This is the main body of a centrifuge rotor that spins at 18,000 rpm in a 280 mm bowl, and it must stay under half its yield stress. It holds 24 tapered oval adapters at equal pitch. Their axes lean 35° inward and pass through points at 104.5 mm radius, 26 mm above the underside. Each adapter's foot has 5 mm radii centred 3.6 mm apart radially, ending 18 mm below that point, and its sides open 9° each. A filled adapter weighs 7 g. Heights from the underside: the spindle is 32 mm round up to 36 mm, then a 15°-a-side cone to 20 mm. On top, at 90 mm, sits a 42 mm carrier with a 25.95 mm spigot 28.5 mm long, held by four M3 screws on a 32 mm circle. We make 100 a year on lathes and three-axis mills with a tilting indexer. It is autoclaved.

Its own weight is the main load. As a 254 mm disc with a small bore it sees 0.83 × 2,810 × 1,885² × 0.127² = 134 MPa, so I choose 7075-T6, which yields at about 360 MPa in stock this thick.

The body is turned from billet. A dish clears the middle, and its floor rises to the wall in a 25 mm arc that spreads the rim's pull over the webs. The outside slopes inward above 18.5 mm to shed metal at large radius, which leaves at least 5.2 mm outside the cavities, under the rim. The hub tapers 7° a side into a 12 mm fillet.

Neighbouring cavities lean 8.6° to each other. Their 9° walls let a ball mill cut three from one tilt, so eight tilts do all 24. Cavity mouths get 0.5 mm chamfers, because sharp edges there would raise the stress. The 26 mm seat is 29 mm deep, so the carrier lands on its shoulder, not on its spigot's end.

CAD program (FreeCAD, mm):

```python
"""Rotor body."""

import math
import FreeCAD as App
import Part
from FreeCAD import Vector

EDGE = 0.5
BODY_R, SKIRT_Z, BELLY_R = 127, 18.5, 15
RIM_R, RIM_Z, RIM_H, LIP_W, LIP_H = 113.5, 49, 9, 2.5, 3
DISH_R, FLOOR_R, FLOOR_Z = 104.5, 86, 33.5
DISH_SWEEP, DISH_FILLET = 25, 3  # the floor rises to the wall in one wide arc, which spreads the rim's pull over the webs between the cavities
HUB_R, HUB_Z, HUB_TAPER, HUB_FILLET = 21, 90, 7, 12
DRIVE_D, DRIVE_LEAD, CONE_Z, CONE_ANGLE, THROAT_D = 32, 2, 36, 15, 20
SEAT_D, SEAT_DEPTH = 26, 29  # takes the pin carrier
PLACES = 24
CAVITY_ANGLE = 35
PIVOT_R, PIVOT_Z = 104.5, 26
BOTTOM_R, BOTTOM_SPAN, BOTTOM_DEPTH, CAVITY_TOP = 5, 4, 13, 21
CAVITY_DRAFT = 9
SCREWS, SCREW_CIRCLE_R, SCREW_ANGLE = 4, 16, 45
SCREW_D = 3
SCREW_PITCH = 0.5
TAP_DEPTH = 8
TAP_HOLE_DEPTH = 10
X, Y, Z = Vector(1, 0, 0), Vector(0, 1, 0), Vector(0, 0, 1)
SCREW_PLACES = [App.Rotation(Z, SCREW_ANGLE + 360 / SCREWS * k).multVec(Vector(SCREW_CIRCLE_R, 0, HUB_Z))
                for k in range(SCREWS)]
ANGLES = [360 / PLACES * (k + 0.5) for k in range(PLACES)]
CAVITIES = [App.Placement(Vector(), App.Rotation(Z, a))
            * App.Placement(Vector(PIVOT_R, 0, PIVOT_Z), App.Rotation(Y, -CAVITY_ANGLE)) for a in ANGLES]


def slope(angle):
    return math.tan(math.radians(angle))


def rounded(before, corner, after, radius):
    """Arc that rounds the corner between two straight lines."""
    a, b = (before - corner).normalize(), (after - corner).normalize()
    half = a.getAngle(b) / 2
    inward = (a + b).normalize()
    reach = radius / math.tan(half)
    return Part.Arc(corner + a * reach, corner + inward * (radius / math.sin(half) - radius), corner + b * reach)


def cavity_form(span):
    """Two round ends, and the flanks between them."""
    draft = math.radians(CAVITY_DRAFT)
    middle = (math.pi / 2 + draft) / 2
    y, z = BOTTOM_R * math.cos(draft), -BOTTOM_DEPTH - BOTTOM_R * math.sin(draft)
    top_y = y + (CAVITY_TOP - z) * slope(CAVITY_DRAFT)
    start = -span / 2
    bottom = Vector(start, 0, -BOTTOM_DEPTH - BOTTOM_R)
    foot, top = Vector(start, y, z), Vector(start, top_y, CAVITY_TOP)
    far_foot, far_top = Vector(start, -y, z), Vector(start, -top_y, CAVITY_TOP)

    floor = Part.Arc(far_foot, bottom, foot).toShape()
    section = Part.Face(Part.Wire([floor] + Part.makePolygon([foot, top, far_top, far_foot]).Edges))
    flanks = section.extrude(Vector(span, 0, 0))

    floor = Part.Arc(bottom, Vector(start, BOTTOM_R * math.cos(middle), -BOTTOM_DEPTH - BOTTOM_R * math.sin(middle)),
                     foot).toShape()
    half = Part.Face(Part.Wire([floor] + Part.makePolygon([foot, top, Vector(start, 0, CAVITY_TOP), bottom]).Edges))
    end = half.revolve(Vector(start, 0, 0), Z, 180)
    return flanks.multiFuse([end, end.rotated(Vector(), Z, 180)])


def body_profile():
    """Half section of the body, with the dish wall straight up to the rim."""
    hub_foot = Vector(HUB_R + (HUB_Z - FLOOR_Z) * slope(HUB_TAPER), 0, FLOOR_Z)
    hub_top = Vector(HUB_R, 0, HUB_Z)
    throat_z = CONE_Z + (DRIVE_D - THROAT_D) / 2 / slope(CONE_ANGLE)
    seat_z = HUB_Z - SEAT_DEPTH
    floor_end = Vector(FLOOR_R, 0, FLOOR_Z)
    skirt_top = Vector(BODY_R, 0, SKIRT_Z)

    belly_center = Vector(BODY_R - BELLY_R, 0, BELLY_R)
    belly = Part.Arc(belly_center - Z * BELLY_R, belly_center + (X - Z).normalize() * BELLY_R,
                     belly_center + X * BELLY_R)
    rim_foot = rounded(skirt_top, Vector(RIM_R, 0, RIM_Z - RIM_H), Vector(RIM_R, 0, RIM_Z), 2 * EDGE)

    # the wall's fillet touches the wide arc from inside
    sweep_center = Vector(FLOOR_R, 0, FLOOR_Z + DISH_SWEEP)
    fillet_r = DISH_R - DISH_FILLET
    fillet_z = sweep_center.z - math.sqrt((DISH_SWEEP - DISH_FILLET)**2 - (fillet_r - FLOOR_R)**2)
    fillet_center = Vector(fillet_r, 0, fillet_z)
    outward = (fillet_center - sweep_center).normalize()
    wall_foot = sweep_center + outward * DISH_SWEEP
    wall_fillet = Part.Arc(fillet_center + X * DISH_FILLET, fillet_center + (outward + X).normalize() * DISH_FILLET,
                           wall_foot)
    sweep = Part.Arc(wall_foot, sweep_center + (outward - Z).normalize() * DISH_SWEEP, floor_end)
    hub_fillet = rounded(floor_end, hub_foot, hub_top, HUB_FILLET)

    edges = [belly.toShape()]
    edges += Part.makePolygon([belly.EndPoint, skirt_top, rim_foot.StartPoint]).Edges
    edges.append(rim_foot.toShape())
    edges += Part.makePolygon([rim_foot.EndPoint, Vector(RIM_R, 0, RIM_Z - EDGE), Vector(RIM_R - EDGE, 0, RIM_Z),
                               Vector(DISH_R, 0, RIM_Z), wall_fillet.StartPoint]).Edges
    edges += [wall_fillet.toShape(), sweep.toShape()]
    edges += Part.makePolygon([floor_end, hub_fillet.StartPoint]).Edges
    edges.append(hub_fillet.toShape())
    edges += Part.makePolygon([
        hub_fillet.EndPoint,
        hub_top,
        Vector(SEAT_D / 2 + EDGE, 0, HUB_Z),
        Vector(SEAT_D / 2, 0, HUB_Z - EDGE),
        Vector(SEAT_D / 2, 0, seat_z),
        Vector(THROAT_D / 2, 0, seat_z),
        Vector(THROAT_D / 2, 0, throat_z),
        Vector(DRIVE_D / 2, 0, CONE_Z),
        Vector(DRIVE_D / 2, 0, DRIVE_LEAD),
        Vector(DRIVE_D / 2 + DRIVE_LEAD, 0, 0),
        belly.StartPoint,
    ]).Edges
    return Part.Face(Part.Wire(edges))


def lip_cutter():
    """Ring that opens the dish wall to the lip; it runs on past both ends of the slope."""
    low = Vector(DISH_R - LIP_W, 0, RIM_Z - 2 * LIP_H)
    high = Vector(DISH_R + 2 * LIP_W, 0, RIM_Z + LIP_H)
    section = Part.Face(Part.makePolygon([low, high, Vector(low.x, 0, high.z), low]))
    return section.revolve(Vector(), Z, 360)


def distance(edge, shape):
    """From the middle of the edge to the shape."""
    middle = edge.valueAt((edge.FirstParameter + edge.LastParameter) / 2)
    return shape.distToShape(Part.Vertex(middle))[0]


# the dish's seam lies where a cavity removes it, the lip's seam between two cavities
blank = body_profile().revolve(Vector(), Z, 360).rotated(Vector(), Z, ANGLES[0])
blank = blank.cut(lip_cutter())

cavity = cavity_form(BOTTOM_SPAN)
body = blank.cut([cavity.transformed(place.toMatrix()) for place in CAVITIES])

# the mouths of the cavities: on the blank's surface, but not on its own edges
surface, blank_edges = blank.Shells[0], Part.Compound(blank.Edges)
mouths = [e for e in body.Edges
          if not e.Degenerated and distance(e, surface) < 0.001 and distance(e, blank_edges) > 0.001]
body = body.makeChamfer(EDGE, mouths)

for place in SCREW_PLACES:
    body = body.cut(Part.makeCylinder((SCREW_D - SCREW_PITCH) / 2, TAP_HOLE_DEPTH, place, -Z))
    body = body.cut(Part.makeCylinder(SCREW_D / 2, TAP_DEPTH, place, -Z))

result = body
Part.show(result)
```
